- Joins a mower's blade disc to its motor shaft. 2,900 rpm; 0.13 N m rated, 0.19 N m peak.
- Datum: the shaft's shoulder, measured downward along the axis.
- Shaft: 10 mm above the shoulder, 7.99 mm below it, ending at 12.2. M5 thread in its end. A flat, 0.5 mm deep and 6 mm long, has its middle at 4.5.
- Disc: plastic, from 10 to 13, with a 12.1 mm bore and three 4.3 mm holes on a 20 mm circle. It must run true.
- Below the disc, 10.5 mm across is free for a screw and washer.
- Room: the motor's housing is 1 mm above the shoulder. Screw heads hang from it down to 2.1, outside 15 mm radius. A ring on the disc starts at 21.3 mm radius.
- Wet grass; the disc comes off for service.
- 20,000 a year.

The disc must run true, so the 8 mm bore, the 12 mm pilot and the face that the disc lies on are turned in one chucking. Aluminium 6061-T6 cuts fast, holds threads and doesn't rust.

The body is 28 mm across and 10 mm long. That passes the hanging screw heads by 1 mm and leaves 2 mm of metal outside the three M4 threads.

The pilot ends at 12.7, which is 0.5 mm past the shaft's end. The end screw's washer therefore presses on the hub and clamps it against the shoulder, instead of bottoming on the shaft. The pilot also stays 0.3 mm inside the disc, so it can't hold off whatever lies under it.

An M4 cross hole at 4.5 takes a set screw onto the flat. At 3.5 mm from the axis, 0.19 N m is only 54 N. The hole lies midway between two disc screws, so the threads don't meet.

The part in CadQuery (millimetres):

```python
"""Blade hub. An end screw clamps it against the shoulder of the motor's shaft; three M4 for the disc, and one M4 for the set screw. z points up, and the shoulder is at z = 19."""

import cadquery as cq

DISC_SCREW_R = 10
BLADE_HUB_D, BLADE_HUB_Z, BLADE_HUB_PILOT_D, BLADE_HUB_PILOT_Z, SET_SCREW_Z, SPINDLE_D = 28, (9, 19), 12, 6.3, 14.5, 8

(low, high), r, spigot, hole = BLADE_HUB_Z, BLADE_HUB_D / 2, BLADE_HUB_PILOT_D / 2, SPINDLE_D / 2

hub = (
    cq.Workplane("XZ")
    .polyline([
        (hole, BLADE_HUB_PILOT_Z),
        (spigot - 0.4, BLADE_HUB_PILOT_Z),
        (spigot, BLADE_HUB_PILOT_Z + 0.4),
        (spigot, low),
        (r - 0.5, low),
        (r, low + 0.5),
        (r, high - 0.5),
        (r - 0.5, high),
        (hole + 0.4, high),
        (hole, high - 0.4),
    ])
    .close()
    .revolve(360, (0, 0), (0, 1))
)

disc_screws = cq.Workplane("XY").polarArray(DISC_SCREW_R, 60, 360, 3).circle(2).extrude(3 * high)
set_screw = cq.Workplane("YZ", origin=(0, 0, SET_SCREW_Z)).circle(2).extrude(r + 1)

result = hub.cut(disc_screws).cut(set_screw)
```
